- Carries a robot's turret and arm, and leads cables in from behind and up the middle. Datum: floor face and swivel axis, x forward.
- Floor plate: M20 threads at (±190, ±238) and (±255, ±226); 12 mm pins at (268, ±170), one relieved.
- Swivel reducer: 440 flange resting at height 160, spigot 380 × 18, sixteen M12 from below on a 412 circle.
- Cable tube, 100 across, on the axis; its 140 flange fits from below with four M6 on 120.
- The turret's skirt turns 210 above the floor. Its lug sweeps out to radius 290, at heights 214 to 274, and takes the stop dog along. A 6 mm pin through the lug sets the swivel's zero at (270, 0).
- Stop dog on a 28 pin at x = −430, underside at 204. It swings 20° either way onto a buffer, whose 100 × 60 back is centred 112 along the dog and 87 beside its middle, and pushes with 210 kN.
- Bridge over the dog, which holds the pin's upper end: seated at 265, four M12 at x = −430 and −460, y = ±62.
- Rear connector plate, 304 × 158, at x = −480.
- Gland plate, 252 × 102, at x = −262, between the connectors and the cable room: four M6, and an M6 earth screw above it.
- Static tipping moment 12 kN m; swivel torque 7.8 kN m peak.
- Wet, dusty halls; 1,500 a year.

The base has to be stiff, heavy is no harm this low down, and it needs rooms inside. That points to cast iron, sand cast foot up with cores.

A drum of 246 radius with walls of about 20 leads the tipping moment straight from the reducer into the foot. The foot is 34 thick. 12 kN m over its bolt rows, about 445 apart, is 27 kN a side, shared by four M20. The roof under the reducer is 40 thick at its bolts and thins to 24 inside the spigot.

Behind the drum a box holds the connectors, with a 272 × 116 window for hands and cables. A tunnel joins it to the cable room.

Two rounded humps back the stop's buffers. 210 kN on 100 × 60 is 35 MPa, and 32 of iron stands behind each seat before the hump turns hollow. The dog's pin sits in a bored boss between them.

Reducer seat, pilot bores and foot are machined from 4 of stock, and an 8 hole drains the cable room.

The ring between the reducer's flange and the drum's wall is closed all round: without a drain, water that gets in under the skirt stands there up to 45 deep. An 8 hole leads it out through the drum's wall, at x = 0 on the left side. Its middle is 163.5 up, so that it dips 0.5 below the ring's floor, and it ends 1 outside the flange, whose seat stays whole.

The model, in build123d:

```python
"""Base."""

import functools
import math
from collections import namedtuple
from build123d import *

STOCK = 4  # machining stock on castings
LEAD_IN = 0.8
PITCH = {3: 0.5, 4: 0.7, 5: 0.8, 6: 1, 8: 1.25, 10: 1.5, 12: 1.75, 16: 2, 20: 2.5}
CLEARANCE = {3: 3.4, 4: 4.5, 5: 5.5, 6: 6.6, 8: 9, 10: 11, 12: 13.5, 16: 17.5, 20: 22}


def polar(r, angle):
    return r * math.cos(math.radians(angle)), r * math.sin(math.radians(angle))


def ring(circle, count, start=0.0, skip=()):
    return [polar(circle / 2, start + 360 * k / count) for k in range(count) if k not in skip]


def corners(x, y):
    return [(x, y), (-x, y), (-x, -y), (x, -y)]


Reducer = namedtuple("Reducer", "od flange spigot sunk top carrier face circle bolts bolt out_circle out_bolts out_bolt")
SWIVEL = Reducer(440, 35, 380, 18, 75, 340, 102, 412, 16, 12, 298, 12, 16)
Buffer = namedtuple("Buffer", "length width t plate screws angle")
SWIVEL_BUFFER = Buffer(100, 60, 64, 4, ring(56, 2), 20)  # pressed to half, 210 kN and 3.1 kJ: the empty arm at full reach and speed
DOG_X = -430
DOG_Z = 204
DOG_W = 46
DOG_T = 60
DOG_HEEL = 32
DOG_SWING = SWIVEL_BUFFER.angle
DOG_PIN = 28
DOG_PIN_DEPTH = 26
DOG_STOP = 112
ZERO_D = 6
SWIVEL_ZERO_R = 270
FOOT_L, FOOT_W, FOOT_T = 590, 536, 34
FOOT_BOLTS = corners(190, 238) + corners(255, 226)
FOOT_DOWELS = [(268, 170), (268, -170)]  # a round dowel and a diamond pin.
DRUM_R, DRUM_IN, BASE_TOP = 246, 226, 205
BASE_ROOF, SWIVEL_SEAT = 120, 160
BOX_REAR, BOX_W, BOX_TOP = -480, 350, 200
WINDOW_W, WINDOW_H, WINDOW_Z = 272, 116, 112
TUBE_D = 100
HUMP_L, HUMP_W, HUMP_FRONT = 178, 430, -268
WAYS = {"+X": ((1, 0, 0), (0, 1, 0)), "-X": ((-1, 0, 0), (0, 1, 0)), "+Y": ((0, 1, 0), (1, 0, 0)), "-Y": ((0, -1, 0), (1, 0, 0)), "+Z": ((0, 0, 1), (1, 0, 0)), "-Z": ((0, 0, -1), (1, 0, 0))}


def facing(way, x=0.0, y=0.0, z=0.0):
    """The place of a face that looks that way."""
    return Plane((x, y, z), x_dir=WAYS[way][1], z_dir=WAYS[way][0]).location


def spun(points, at=Location()):
    """A solid of revolution about z through corners (r, z), or (r, z, radius) where one is rounded."""
    with BuildPart() as part:
        with BuildSketch(Plane.XZ) as sketch:
            with BuildLine():
                Polyline([p[:2] for p in points], close=True)
            make_face()
            for r, z, radius in (p for p in points if len(p) == 3):
                fillet(sketch.vertices().sort_by_distance((r, z, 0))[0], radius)
        revolve(axis=Axis.Z)
    return at * part.part


def rod(d, z0, z1, at=Location(), bore=0):
    return spun([(bore / 2, z0), (d / 2, z0), (d / 2, z1), (bore / 2, z1)], at)


def boss(d, depth, at, draft=3, edge=3):
    """A drafted round boss whose top, d across, lies at that place."""
    return spun([(0, -depth), (d / 2 + depth * math.tan(math.radians(draft)), -depth), (d / 2, 0, edge), (0, 0)], at)


def pad(w, h, depth, at, r=10, draft=3, edge=3):
    """A drafted block with round corners whose top, w by h, lies at that place."""
    grow = depth * math.tan(math.radians(draft))
    with BuildPart() as part:
        with BuildSketch(Plane.XY.offset(-depth)):
            RectangleRounded(w + 2 * grow, h + 2 * grow, r + grow)
        extrude(amount=depth, taper=draft)
        if edge:
            fillet(part.edges().group_by(Axis.Z)[-1], edge)
    return at * part.part


def raised(points, height, at, draft=1.5, edge=0):
    """A drafted block that stands at that place, on an outline through rounded corners (x, y, radius)."""
    with BuildPart() as part:
        with BuildSketch() as sketch:
            with BuildLine():
                Polyline([p[:2] for p in points], close=True)
            make_face()
            for x, y, radius in points:
                fillet(sketch.vertices().sort_by_distance((x, y, 0))[0], radius)
        extrude(amount=height, dir=(0, 0, 1), taper=draft)
        if edge:
            fillet(part.edges().group_by(Axis.Z)[-1], edge)
    return at * part.part


def both_sides(points):
    """An outline that is symmetric about the x axis, from its corners on the +y side."""
    return [*points, *((x, -y, *rest) for x, y, *rest in points[::-1])]


Seat = namedtuple("Seat", "at d height inner fit free reach points", defaults=(0, False, False, 0, ((0, 0),)))
Flat = namedtuple("Flat", "at w h height")
Rim = namedtuple("Rim", "at d keep height behind", defaults=(False,))  # a ring face round what is kept; behind: on a flange's far side
Port = namedtuple("Port", "at points length thread", defaults=(11,))  # a grease or fixture hole, closed by a taper plug M10 x 1
Slot = namedtuple("Slot", "at length w height")
Tapped = namedtuple("Tapped", "at points size depth drilled reach", defaults=(0, 0))
DRILL_POINT, JIG_POINT = math.tan(math.radians(20)) / 2, math.tan(math.radians(31)) / 2
Drilled = namedtuple("Drilled", "at points d depth reamed reach point", defaults=(False, 0, DRILL_POINT))


def drill_depth(hole):
    return hole.drilled or hole.depth + 3 * PITCH[hole.size]


def cutter(cut):
    """The room that a feature takes out, one solid for each of its places."""
    if isinstance(cut, Flat):
        return [cut.at * Solid.make_box(cut.w, cut.h, cut.height, Plane((-cut.w / 2, -cut.h / 2, 0)))]
    if isinstance(cut, Slot):
        with BuildPart() as slot:
            with BuildSketch():
                SlotOverall(cut.length, cut.w)
            extrude(amount=cut.height)
        return [cut.at * slot.part]
    if isinstance(cut, Rim):
        return [rod(cut.d, 0, cut.height, cut.at, cut.keep)]
    if isinstance(cut, Port):
        tool = spun([(0, 3), (5, 3), (5, -cut.thread), (4.5, -cut.thread), (4.5, -cut.length), (0, -cut.length - 9 * DRILL_POINT)])
    elif isinstance(cut, Seat):
        r, h = cut.d / 2, cut.height
        mouth = [(r, h - LEAD_IN), (r + LEAD_IN + 0.2, h + 0.2), (0, h + 0.2)] if cut.fit else [(r, h), (0, h)]
        tool = spun([(0, 0), (r, 0), *mouth])
    elif isinstance(cut, Tapped):
        r, core, deep = cut.size / 2, (cut.size - PITCH[cut.size]) / 2, drill_depth(cut)
        tool = spun([(0, 0.1), (r, 0.1), (r, -cut.depth), (core, -cut.depth), (core, -deep), (0, -deep - 2 * core * DRILL_POINT)])
    else:
        tool = spun([(0, 0.1), (cut.d / 2, 0.1), (cut.d / 2, -cut.depth), (0, -cut.depth - cut.d * cut.point)])
    return [cut.at * Pos(x, y) * tool for x, y in cut.points]


def machine(cuts):
    """Cuts the features out of the part that is being built: faces and seats in turn, then all holes."""
    for cut in cuts:
        if isinstance(cut, (Seat, Flat, Rim, Slot)):
            add(cutter(cut), mode=Mode.SUBTRACT, clean=False)
    holes = [tool for cut in cuts if isinstance(cut, (Tapped, Drilled, Port)) for tool in cutter(cut)]
    if holes:
        add(holes, mode=Mode.SUBTRACT, clean=False)


def case_bolts(reducer):
    return ring(reducer.circle, reducer.bolts, 180 / reducer.bolts)


def down(depth):
    return Pos(0, 0, -depth)


def up(height):
    return Pos(0, 0, height)


OVER = Rot(180, 0, 0)


def zero_hole(at, depth=10):
    return Drilled(at, [(0, 0)], ZERO_D, depth, reamed=True, point=JIG_POINT)


SWIVEL_AT = facing("+Z", z=SWIVEL_SEAT)
BASE_UNDER = facing("-Z", z=BASE_ROOF)
PANEL_AT = facing("-X", BOX_REAR, 0, WINDOW_Z)
PANEL_SCREWS = [(x, y) for x in (-140, -20, 140) for y in (-68, 68)]
TUBE_SCREWS = ring(120, 4, 45)
BOX_ROOF = 172
TUNNEL_W, TUNNEL_H = 208, 74
GLAND_AT, GLAND_PLATE_SCREWS = facing("-X", -262, 0, 68), [(x, y) for x in (-116, 116) for y in (-44, 4)]
EARTH_AT = GLAND_AT * Pos(100, -80)
DOG_AT = facing("+Z", DOG_X, 0, DOG_Z)
BRIDGE_AT, BRIDGE_SCREWS = DOG_AT * up(DOG_T + 1), [(x, y) for x in (-30, 0) for y in (-62, 62)]
SWIVEL_SEATS = [DOG_AT * Rot(0, 0, side * DOG_SWING) * facing(way, DOG_STOP, side * (DOG_W / 2 + SWIVEL_BUFFER.t), DOG_T / 2) for way, side in (("+Y", -1), ("-Y", 1))]
BASE_PORTS = [Port(facing("-Z", z=BASE_ROOF - STOCK), ring(280, 4, 45), 28), Port(facing("-Y", 0, -DRUM_R - 2, 139), [(0, 0)], 68)]  # the second drains the swivel.
BASE_CUTS = [
    Seat(facing("-Z"), 764, STOCK, 450, free=True),
    Flat(facing("-Z", -390), 200, HUMP_W + 24, STOCK),
    Seat(BASE_UNDER, 20, STOCK + 1, reach=150, points=case_bolts(SWIVEL)),
    Seat(BASE_UNDER, 146, STOCK + 1, 84, reach=62),
    Seat(BASE_UNDER * down(22), TUBE_D, 22, 84, fit=True),
    Tapped(BASE_UNDER, TUBE_SCREWS, 6, 11),
    Drilled(facing("-Z"), FOOT_BOLTS, CLEARANCE[20], FOOT_T + 2),
    Drilled(facing("-Z"), FOOT_DOWELS, 12, FOOT_T + 2, reamed=True),
    Seat(facing("+Z", z=BASE_TOP), 2 * DRUM_R + 10, STOCK + 1, 2 * DRUM_IN, free=True),
    Seat(SWIVEL_AT, SWIVEL.od + 4, STOCK + 1, 360, reach=62),
    Seat(SWIVEL_AT * down(19), SWIVEL.spigot, 19, 356, fit=True),
    Drilled(SWIVEL_AT, case_bolts(SWIVEL), CLEARANCE[12], 43, reach=100),
    Seat(facing("+Z", z=FOOT_T - 2), 36, 3, points=FOOT_BOLTS, reach=250),
    Flat(BRIDGE_AT * Pos(-12, 0), 84, 180, STOCK + 1),
    Seat(DOG_AT, 2 * DOG_HEEL + 4, STOCK + 1, free=True, reach=76),
    Seat(DOG_AT * down(DOG_PIN_DEPTH + 1), DOG_PIN, DOG_PIN_DEPTH + 1, fit=True, reach=96),
    Tapped(BRIDGE_AT, BRIDGE_SCREWS, 12, 24),
]
BASE_HOLES = [Tapped(PANEL_AT, PANEL_SCREWS, 5, 10), Tapped(GLAND_AT, GLAND_PLATE_SCREWS, 6, 14), Tapped(EARTH_AT, [(0, 0)], 6, 11), zero_hole(facing("+Z", SWIVEL_ZERO_R, 0, BOX_TOP), 15),
              *(Tapped(at, SWIVEL_BUFFER.screws, 6, 14) for at in SWIVEL_SEATS), Drilled(facing("-Y", 0, -FOOT_W / 2, 8), [(0, 0)], 8, 42),  # drains the cable room.
              Drilled(facing("+Y", 0, DRUM_R + 2, SWIVEL_SEAT + 3.5), [(0, 0)], 8, 27)]  # drains the ring round the reducer's flange, and ends short of its seat.


def behind_buffer(along, depth=0):
    """A place, from the dog's pin, that far along a buffer's seat and that deep behind it."""
    return tuple((Rot(0, 0, DOG_SWING) * Pos(along, DOG_W / 2 + SWIVEL_BUFFER.t + depth)).position)[:2]


def stop_humps():
    """The two rounded abutments of the swivel's buffers, with the dog's bay between them and the seats of its bridge."""
    top = DOG_Z + DOG_T
    with BuildPart() as part:
        add(pad(HUMP_L, HUMP_W, top + STOCK, facing("+Z", HUMP_FRONT - HUMP_L / 2, 0, top), r=40, draft=1.5, edge=24))
        add(pad(70, 164, 80, BRIDGE_AT * Pos(-11, 0, STOCK), r=12, draft=1.5, edge=2))
        bay = [(*behind_buffer(260), 8), (*behind_buffer(DOG_STOP - SWIVEL_BUFFER.length / 2 - 12), 10), (20, DOG_HEEL + 10, 10), (-80, DOG_HEEL + 10, 8)]
        add(raised(both_sides(bay), 90, facing("-Z", DOG_X, 0, BOX_TOP + 89.5), draft=0, edge=5.5), mode=Mode.SUBTRACT)
    return part.part


@functools.cache
def base_outer():
    with BuildPart() as part:
        with BuildSketch(Plane.XY.offset(-STOCK)) as foot:
            Rectangle(FOOT_L, FOOT_W)
            fillet(foot.vertices(), 50)
        extrude(amount=FOOT_T + STOCK, taper=3)
        fillet(part.edges().group_by(Axis.Z)[-1], 5)
        add(spun([(0, 10), (DRUM_R + 16, 10), (DRUM_R + 15, FOOT_T - 1), (DRUM_R + 5, FOOT_T + 6, 12), (DRUM_R, BASE_TOP + STOCK), (0, BASE_TOP + STOCK)]))
        add(pad(380, BOX_W, BOX_TOP + STOCK, facing("+Z", BOX_REAR + 160, 0, BOX_TOP), r=22, draft=1.5, edge=18))
        split(bisect_by=Plane.YZ.offset(BOX_REAR))
        add(pad(70, 70, 170, facing("+Z", 249, 0, BOX_TOP), draft=2, edge=6))  # the block of the swivel's zero hole
        add([stop_humps(), boss(2 * DOG_HEEL - 2, 16, DOG_AT * up(STOCK), edge=2)])
        floor = SWIVEL_SEAT - 20
        add(spun([(0, floor), (SWIVEL.spigot / 2 - 5, floor, 4), (SWIVEL.spigot / 2 - STOCK, SWIVEL_SEAT + STOCK), (DRUM_IN, SWIVEL_SEAT + STOCK, 3), (DRUM_IN + 2, 220), (0, 220)]), mode=Mode.SUBTRACT)
    return part.part


@functools.cache
def base_room():
    """The cable room under the reducer and the tunnel to the connector plate."""
    with BuildPart() as part:
        add(spun([(0, -10), (DRUM_IN + 6, -10), (DRUM_IN + 2, BASE_ROOF - STOCK, 8), (46, BASE_ROOF - STOCK), (45, 145), (0, 145)]))
        add(pad(196, BOX_W - 36, BOX_ROOF - 16, facing("+Z", -358, 0, BOX_ROOF), r=16, draft=1.5, edge=10))
        hollow = [(*behind_buffer(54, 32), 12), (*behind_buffer(168, 32), 10), (120, HUMP_W / 2 - 21, 10), (10, HUMP_W / 2 - 21, 18)]  # of each hump
        add([raised(points, DOG_Z + DOG_T - 46, Pos(DOG_X, 0, 20), draft=0, edge=8) for points in (hollow, both_sides(hollow)[4:])])
        add(pad(116, HUMP_W - 38, BOX_ROOF - 24, facing("+Z", DOG_X + 65, 0, BOX_ROOF - 6), r=10, draft=0, edge=8))
        add([boss(66, 26, DOG_AT * down(DOG_PIN_DEPTH + 12) * OVER, edge=6), pad(268, 176, 12, GLAND_AT * Pos(0, -24), draft=0, edge=0)], mode=Mode.SUBTRACT)
        add(pad(TUNNEL_W, TUNNEL_H, 100, GLAND_AT * up(10), r=14, draft=1, edge=0))
        add(pad(WINDOW_W, WINDOW_H, 60, facing("+X", BOX_REAR + 40, 0, WINDOW_Z), r=14, draft=1, edge=0))
    return part.part


with BuildPart() as part:
    add(base_outer())
    add(base_room(), mode=Mode.SUBTRACT)
    machine(BASE_PORTS + BASE_CUTS + BASE_HOLES)

result = part.part
```
